Please design the body that ties a suction pool cleaner together and serves as its handle. Datum: the floor under the disc's centre, x forward, z up.

- An ABS chamber lies in the middle plane, rising forward at 45° through x 9, z 36; s runs up its axis from there. Its nose is 42.8 mm across at s 27, with a shoulder there, and narrows 0.6° a side down to s 8; its barrel 54, or 54.6 over a seam; its band 55.4 at s 159, widening 0.6° a side to s 171, with a 5 mm key. A nut of 58.8 mm enters from above to s 179.5.
- A soft foot pad takes a plate at z 31.5, with corners (x, ±y) −49, 20; −18, 51; 24, 51; 59, 34. It has four grooves, 36 long and 3 deep.
- Two pairs of blocks, 61 × 24, 34 over their faces, sit at x −29, z 125 (60°) and x 191, z 91 (63°). Each pair is a shell and a cap, whose skirt, 57.6 × 20.6 mm, reaches through the frame into the shell.
- A disc turns below, up to z 32.

A side pull on the hose puts 270 N on the band and 170 N on the nose. Chlorinated water, sun; keep it light. 60,000 a year.

The frame must hold a slanting tube at two places, carry two blocks and a foot, and drain at once when lifted. Two open loops do this with little material. They are I sections 34 mm wide, with 2.5 mm bands and a 3.4 mm web pierced by windows.

Injection-moulded ABS is stiff and bonds to the ABS chamber with solvent cement. It must be a UV-stabilised grade, as plain ABS turns brittle in the sun. A socket and a sleeve each give a tapered lap of 12 mm, so the joints close without play. A keyway clocks the chamber. Above its lap the sleeve opens to 59.6 mm for the nut.

The mould parts on the plane of the loops, so their sides carry 1° of draft and the windows 5°. The sleeve and the underside of the plate need side cores.

Four tongues, 3 mm proud, stand on the plate's edge, and the soft pad stretches over them. A ledge 2.5 mm thick in each pocket lets a pair of blocks grip it from both sides. The front loop's underside stays above z 38, clear of the disc.

The part in build123d (millimetres):

```python
"""Frame. Built along the tube's axis, so that z is the station."""

import math
from build123d import *

LEAN = 45  # of the tube, to the floor
TUBE_X, TUBE_Z = 9, 36  # station 0: stations (_S) run up the tube's axis from here
DRAFT, CORE_DRAFT = 1, 0.6
WALL, LEAD_IN = 2.5, 0.5
SLIP_PLAY = 0.15
CEMENT_GAP = 0.05
SOLE_R = 59
RIM_Z0 = 26.5
HEEL_X, TOE_X, PLATE_Y = -49, 59, 51
RIM_INSIDE = [(HEEL_X, 20, 0), (-18, PLATE_Y, 0), (24, PLATE_Y, 0), (TOE_X, 34, 0)]
TONGUE_X, TONGUE_L, TONGUE_W, TONGUE_T = 3, 36, 3, 2.2  # the pad is stretched over four tongues on the edge of the frame's plate
PLATE_Z0, PLATE_Z1 = 31.5, 36
SOCKET_R, SOCKET_RIM_R, SOCKET_RIM_S, SOCKET_S, SOCKET_BLEND = 24.6, 25.3, 19, 27, 2.5
SOCKET_BORE_R, SOCKET_LAP = 21.8, 12  # the chamber's nose is cemented in over this lap
SLEEVE_R, SLEEVE_S0, SLEEVE_S1, CRADLE_S = 32, 159, 198, 93
SLEEVE_BORE_R, SLEEVE_LAP = 29.8, 12  # the chamber's band is cemented in over this lap
LOOP_W, WEB_T, WINDOW_ROUND, WINDOW_DRAFT, BAND_ROUND = 34, 3.4, 4, 5, 1
REAR_BLOCK, FRONT_BLOCK, HANDLE_ANGLE = (-29, 125, 60), (191, 91, 63), 23  # x, z, angle
BLOCK_L, BLOCK_W, BLOCK_ROUND = 61, 24, 1.5
LEDGE_W, LEDGE_T = 1.4, 2.5  # the waist of each block's pocket, gripped between shell and cap
REAR_HEEL, REAR_HEEL_L, REAR_KNEE, REAR_ROOT_S = 61, 76, 36, 28
HANDLE_CROWN, HANDLE_THROAT, HANDLE_RIDGE_L = 59.5, 48.5, 132
FRONT_CHIN, FRONT_BROW, FRONT_KNEE, FRONT_ELBOW, FRONT_NECK, FRONT_ROOT_S = 47, 73, 30, 24, 37, 60
STRUT_X, STRUT_Z = 57.5, 40  # where the front loop leaves the plate
RIDGE_T, REAR_RIDGE_H, REAR_RIDGE_FROM, FRONT_RIDGE_H = 4.6, 13, 50, 4
FRONT_RIDGE_FROM, FRONT_RIDGE_TO = (140, 43), 48
REAR_WINDOWS = [[(-56.5, 10, 6), (-35, 10), (-35, -14), (-56.5, -14)], [(-56.5, -20), (-40, -20), (-36, -51), (-56.5, -46)]]
HANDLE_WINDOWS = [[(4, -4.5, 2), (57, -4.5), (57, -19), (16.5, -19)], [(63, -4.5), (104, -4.5), (104, -19), (63, -19)],
                  [(110, -4.5), (139, -4.5, 14), (146, -21.5), (121, -31.5), (110, -17)]]
FRONT_WINDOWS = [[(37.5, 43), (51, 17), (29.5, 17), (17, 50)], [(35.5, 11), (54, 11), (65, -10, 10), (35.5, -10)]]
BAR_WINDOWS = [[(72, 47), (130, 48), (130, 65.5), (98, 65)], [(137, 48), (176, 49), (178, 56), (159, 66), (137, 65.5)]]  # x, z
CHAMBER_R = 27
SHOULDER_R = 22.2
CONE_S = 62
SEAM_H = 0.3
NOSE_S = 8
NOSE_R = 21.4
BAND_R = 27.7
KEY_W, KEY_H, KEY_L = 5, 1.2, 9  # on the band: it clocks the chamber in the sleeve
TUBE = Pos(TUBE_X, 0, TUBE_Z) * Rot(0, 90 - LEAN, 0)
SIDE = Plane(TUBE.inverse() * Plane.XZ.location)  # the side view, in the frame's own coordinates
FLOOR = Plane(TUBE.inverse())
STANDING = (Align.CENTER, Align.CENTER, Align.MIN)


def slope(length, angle=CORE_DRAFT):
    return length * math.tan(math.radians(angle))


def outline(corners, plane=Plane.XY):
    """A face through corners (u, v) or (u, v, radius)."""
    if sum(a[0] * b[1] - a[1] * b[0] for a, b in zip(corners, corners[1:] + corners[:1])) < 0:
        corners = corners[::-1]
    with BuildSketch() as sketch:
        Polygon(*[c[:2] for c in corners], align=None)
        for u, v, radius in (c for c in corners if len(c) > 2 and c[2]):
            fillet(sketch.vertices().sort_by_distance((u, v, 0))[0], radius)
    return plane * sketch.face()


def section(corners):
    """Half the section of a round piece: corners (radius, z)."""
    return outline(corners, Plane.XZ)


def narrowing(face, top, depth, draft=DRAFT):
    """A face of the XY plane, lifted to top and drawn down by depth, with draft."""
    with BuildPart() as prism:
        extrude(face, depth, taper=draft)
        mirror(about=Plane.XY.offset(top / 2), mode=Mode.REPLACE)
    return prism.part


def both_sides(half):
    return half + [(x, -y, radius) for x, y, radius in reversed(half)]


def along(origin, u, v, radius=0):
    """A corner of the side view, u along and v across the line through origin = (x, z, angle)."""
    x, z, angle = origin
    c, s = math.cos(math.radians(angle)), math.sin(math.radians(angle))
    return x + u * c - v * s, z + u * s + v * c, radius


def on_tube(station, above, radius=0):
    return along((TUBE_X, TUBE_Z, LEAN), station, above, radius)


def plate_ends():
    """The x of the plate's heel and toe."""
    # The straight ends are crowned, for the frame's draft
    return HEEL_X - slope(RIM_INSIDE[0][1]), TOE_X + slope(RIM_INSIDE[-1][1])


def plate_outline(beyond):
    """The inner edge of the pad's rim, moved outward."""
    heel, toe = plate_ends()
    corners = both_sides(RIM_INSIDE)
    face = outline([(heel, 0), *corners[:len(RIM_INSIDE)], (toe, 0), *corners[len(RIM_INSIDE):]])
    if not beyond:
        return face
    edges = face.outer_wire().offset_2d(beyond, Kind.INTERSECTION).order_edges()
    return outline([tuple(edge @ 0)[:2] for edge in edges])


def crowned(face, top, draft):
    """A slab on the plate's underside, whose top falls to each side."""
    # The flat top falls, for the frame's draft
    eaves = top - slope(SOLE_R, draft)
    with BuildPart() as slab:
        extrude(Pos(0, 0, PLATE_Z0) * face, top - PLATE_Z0)
        roof = [(-SOLE_R, PLATE_Z0), (SOLE_R, PLATE_Z0), (SOLE_R, eaves), (0, top), (-SOLE_R, eaves)]
        extrude(outline(roof, Plane.YZ), 2 * SOLE_R, both=True, mode=Mode.INTERSECT)
    return slab.part


def tongue_plan(play):
    """A cross, whose four arms stand out of the plate."""
    with BuildSketch() as plan:
        Rectangle(3 * SOLE_R, TONGUE_L + 2 * play)
        with Locations((TONGUE_X, 0)):
            Rectangle(TONGUE_L + 2 * play, 3 * SOLE_R)
        add(plate_outline(TONGUE_W + play), mode=Mode.INTERSECT)
    return plan.face()


def tongues(play):
    """The tongues of the frame's plate; with play, their grooves in the pad."""
    return crowned(tongue_plan(play), PLATE_Z0 + TONGUE_T + play, CORE_DRAFT)


def nose_radius(station):
    return NOSE_R - slope(SOCKET_S - station)


def band_radius(station):
    return BAND_R + slope(station - SLEEVE_S0)


def tube_room():
    """The room in the frame that the chamber and the nut take: radius, station."""
    lap, floor, cradle = SOCKET_S - SOCKET_LAP, SLEEVE_S0 + SLEEVE_LAP, CHAMBER_R + SEAM_H + SLIP_PLAY - 0.05
    return [(nose_radius(lap) + CEMENT_GAP, lap), (NOSE_R + CEMENT_GAP, SOCKET_S - 0.4), (NOSE_R + 0.4, SOCKET_S), (SHOULDER_R + SLIP_PLAY, SOCKET_S),
            (cradle, CONE_S), (BAND_R + CEMENT_GAP, CRADLE_S), (BAND_R + CEMENT_GAP, SLEEVE_S0 - 1), (band_radius(floor - LEAD_IN) + CEMENT_GAP, floor - LEAD_IN),
            (band_radius(floor) + LEAD_IN, floor), (SLEEVE_BORE_R, floor), (SLEEVE_BORE_R + slope(SLEEVE_S1 - floor), SLEEVE_S1 - LEAD_IN), (SLEEVE_BORE_R + 0.7, SLEEVE_S1)]


def chamber_key(play, reach):
    """The key on the chamber's band, pointed to find its way; with play, its keyway in the sleeve. z is the station."""
    top, half = SLEEVE_S0 + SLEEVE_LAP, KEY_W / 2 + play
    tip = top - KEY_L - 2 * play
    face = [(-1, tip), (1, tip), (half, tip + 2), (half, top + play), (-half, top + play), (-half, tip + 2)]
    with BuildPart() as key:
        extrude(outline(face, Plane.YZ.offset(CHAMBER_R - 1)), BAND_R + reach - CHAMBER_R + 1)
    return key.part


def block_face(inset):
    """The outline of a block, moved inward."""
    with BuildSketch() as face:
        RectangleRounded(BLOCK_L - 2 * inset, BLOCK_W - 2 * inset, max(BLOCK_ROUND - inset / 2, 0.5))
    return face.face()


def block_waist(z):
    """How far the skirt of a block's cap lies inside the block's outline, at z from the frame's middle plane."""
    return LEDGE_W + slope(LOOP_W / 2, DRAFT) + slope(LEDGE_T / 2 - z)


def block_half(play):
    """Half a block, from the frame's ledge outward; with play, its pocket."""
    return narrowing(block_face(-play), LOOP_W / 2, (LOOP_W - LEDGE_T) / 2)


def loop_side():
    """One side of both loops, drawn in the side view. They are I sections: two bands, and a web with windows."""
    side, end = BLOCK_W / 2 + WALL, BLOCK_L / 2 + WALL
    handle = (*along(REAR_BLOCK, end + 1, side)[:2], HANDLE_ANGLE)
    top, bottom, buried = SLEEVE_S1 - 1.2, SLEEVE_S0 + 1.2, SOCKET_R / 2
    rear = [along(REAR_BLOCK, -REAR_HEEL, -REAR_HEEL_L), along(REAR_BLOCK, -REAR_HEEL, side, 10), along(handle, 0, 0, 12),
            on_tube(top, HANDLE_CROWN, 22), on_tube(top, buried), on_tube(bottom, buried), on_tube(bottom, HANDLE_THROAT, 12),
            along(REAR_BLOCK, end, -side, 6), along(REAR_BLOCK, -REAR_KNEE, -side, 6), on_tube(REAR_ROOT_S, buried)]
    front = [(STRUT_X / 2, RIM_Z0), (STRUT_X, RIM_Z0), (STRUT_X, STRUT_Z, 4), along(FRONT_BLOCK, -FRONT_CHIN, -side, 8),
             along(FRONT_BLOCK, FRONT_BROW, -side, 15), on_tube(top, -FRONT_NECK, 6), on_tube(top, -buried), on_tube(bottom, -buried),
             on_tube(bottom, 1 - FRONT_NECK, 8), along(FRONT_BLOCK, FRONT_ELBOW, side, 9), along(FRONT_BLOCK, -FRONT_KNEE, side, 4),
             on_tube(FRONT_ROOT_S, -buried), on_tube(NOSE_S, -buried / 3)]
    loops = [outline(rear), outline(front)]
    rear_ridge = [along(REAR_BLOCK, -REAR_RIDGE_FROM, side - 1), along(handle, -REAR_RIDGE_H / 3, REAR_RIDGE_H, 14),
                  along(handle, HANDLE_RIDGE_L, -1), along(handle, 0.3, -1, 11)]
    front_ridge = [FRONT_RIDGE_FROM, along(FRONT_BLOCK, -FRONT_CHIN - FRONT_RIDGE_H * 0.6, -side - FRONT_RIDGE_H, 11),
                   along(FRONT_BLOCK, FRONT_RIDGE_TO, 1 - side), along(FRONT_BLOCK, 0.6 - FRONT_CHIN, 1 - side, 7)]
    windows = [(REAR_BLOCK, REAR_WINDOWS), (handle, HANDLE_WINDOWS), (FRONT_BLOCK, FRONT_WINDOWS), ((0, 0, 0), BAR_WINDOWS)]

    with BuildSketch() as recesses:
        for loop in loops:
            add(offset(loop, -WALL, mode=Mode.PRIVATE))
        for x, z, angle in (REAR_BLOCK, FRONT_BLOCK):
            with Locations((x, z)):
                RectangleRounded(2 * end, 2 * side + 0.6, WALL, rotation=angle, mode=Mode.SUBTRACT)
    with BuildPart() as hollows:
        for face in recesses.faces():
            add(narrowing(face, LOOP_W / 2, (LOOP_W - WEB_T) / 2))
        # The cradle under the chamber stays
        cradle = [(SOCKET_S - 1, 0), (SOCKET_S - 1, -SHOULDER_R - 3), (CONE_S, -CHAMBER_R - 3), (CRADLE_S + 5, -CHAMBER_R - 3), (CRADLE_S + 5, 0)]
        tube_axis = Axis((TUBE_X, TUBE_Z, 0), Vector(1, 0, 0).rotate(Axis.Z, LEAN))
        revolve(outline([on_tube(*corner) for corner in cradle]), tube_axis, mode=Mode.SUBTRACT)
    with BuildPart() as half:
        for loop in loops:
            extrude(loop, LOOP_W / 2, taper=DRAFT)
        fillet(half.edges().group_by(Axis.Z)[-1], BAND_ROUND)
        add(hollows.part, mode=Mode.SUBTRACT)
        for ridge in (rear_ridge, front_ridge):
            extrude(outline(ridge), RIDGE_T / 2)
        for line, group in windows:
            for window in group:
                face = outline([along(line, u, v, *(radius or [WINDOW_ROUND])) for u, v, *radius in window])
                add(narrowing(face, WEB_T, WEB_T, WINDOW_DRAFT), mode=Mode.SUBTRACT)
        for x, z, angle in (REAR_BLOCK, FRONT_BLOCK):
            with Locations(Location((x, z), angle)):
                add(block_half(SLIP_PLAY), mode=Mode.SUBTRACT)
                add(narrowing(block_face(block_waist(LEDGE_T) - SLIP_PLAY), LEDGE_T, LEDGE_T, 2 * DRAFT), mode=Mode.SUBTRACT)
    return half.part


def socket():
    """The socket's barrel. Its foot blends into the plate at the heel and the sides."""
    root = PLATE_Z1 - slope(SOCKET_R + 2 * SOCKET_BLEND, DRAFT) - 0.1
    with BuildPart() as barrel:
        with BuildSketch(FLOOR.offset(PLATE_Z0 + 1)):
            with Locations((TUBE_X, 0)):
                Rectangle(4 * SOCKET_R, 2 * (SOCKET_R + 2 * SOCKET_BLEND))
        extrude(amount=root - PLATE_Z0 - 1)
        Cylinder(SOCKET_R, 4 * SOCKET_R)
        split(bisect_by=FLOOR.offset(PLATE_Z0 + 1), keep=Keep.TOP)
        fillet([e for e in barrel.edges().filter_by(GeomType.ELLIPSE) if FLOOR.to_local_coords(e @ 0.5).Z > root - 0.1], SOCKET_BLEND)
        split(bisect_by=Plane.XY.offset(SOCKET_RIM_S - 2 * SOCKET_BLEND), keep=Keep.BOTTOM)
        Cylinder(SOCKET_R, SOCKET_S - 1, align=STANDING)
    return barrel.part


lap, below = SOCKET_S - SOCKET_LAP, -2 * SOCKET_R
sleeve = [(0, SLEEVE_S0 - 0.8), (SLEEVE_R - 0.8, SLEEVE_S0), (SLEEVE_R, SLEEVE_S0 + 0.8),
          (SLEEVE_R, SLEEVE_S1 - 0.6), (SLEEVE_R - 0.6, SLEEVE_S1), (0, SLEEVE_S1)]
rim = [(0, SOCKET_RIM_S - 1.2), (SOCKET_RIM_R - 1.2, SOCKET_RIM_S - 1.2), (SOCKET_RIM_R, SOCKET_RIM_S),
       (SOCKET_RIM_R, SOCKET_S - 1), (SHOULDER_R + 0.6, SOCKET_S), (0, SOCKET_S)]
bore = [(0, below), (SOCKET_BORE_R + slope(lap - below), below), (SOCKET_BORE_R, lap), *tube_room(), (0, SLEEVE_S1)]
with BuildPart() as frame:
    add(SIDE * loop_side())
    mirror(about=Plane.XZ)
    revolve(section(sleeve), Axis.Z)
    revolve(section(rim), Axis.Z)
    add(FLOOR * crowned(plate_outline(0), PLATE_Z1, DRAFT))
    add(FLOOR * tongues(0))
    add(socket())
    split(bisect_by=FLOOR.offset(PLATE_Z0), keep=Keep.TOP)
    revolve(section(bore), Axis.Z, mode=Mode.SUBTRACT)
    add(chamber_key(SLIP_PLAY, KEY_H + LEAD_IN), mode=Mode.SUBTRACT)

result = frame.part
```
